Hot food travels in a bay of 526 x 400 mm under a hollow lid. The lid's middle is already insulated between two lengthwise bars. The strip outside each bar is still bare and loses heat.

Measured from the lid's middle plane:
- the bar's outer face is at 127 mm;
- the edge of the bay below is at 200 mm;
- the lid's flat inner panel is the base, and the outer skin leaves at least 40 mm above it.

The piece must weigh next to nothing, because a drive lifts the lid. It stays dry, carries no load and must not rattle. 100 a year, two per lid.

Only the area above the bay matters, so the strip is as long as the bay, 526 mm, and ends at its edge, 200 mm from the middle. It starts 1 mm off the bar, which leaves it easy to lay in. That makes it 72 mm wide.

At 20 mm thick, and 0.035 W/m K, it passes 1.75 W per square metre and kelvin. It uses half of the 40 mm under the skin, so it never touches the dome and needs no shaping on top. A flat piece with 10 mm corners is enough, laser-cut from foam sheet and glued to the panel so that it can't rattle. It has no left or right, and one shape serves both sides.

The model, in FreeCAD:

```python
"""Lid side foam. The origin is the middle of its underside, 164 mm from the lid's middle plane; x runs along the lid and z up."""

import FreeCAD as App
import Part
from FreeCAD import Vector

BAY_L = 526
BAY_W = 400
FOAM_FLOOR = 20
SHEET = 3
FRAME_Y = 152
PROFILE = 20
CHEEK_Y = FRAME_Y - PROFILE / 2 - SHEET
NECK_T = 8
PIN_FLANGE_T = 3
NECK_Y = CHEEK_Y - PIN_FLANGE_T - 1 - NECK_T
LID_FOAM_W = BAY_W / 2 - NECK_Y - 1
width = LID_FOAM_W

foam = Part.makeBox(BAY_L, width, FOAM_FLOOR, Vector(-BAY_L / 2, -width / 2, 0))
upright_edges = [e for e in foam.Edges if e.BoundBox.ZLength > FOAM_FLOOR / 2]
foam = foam.makeFillet(10, upright_edges)

result = foam
Part.show(result)
```
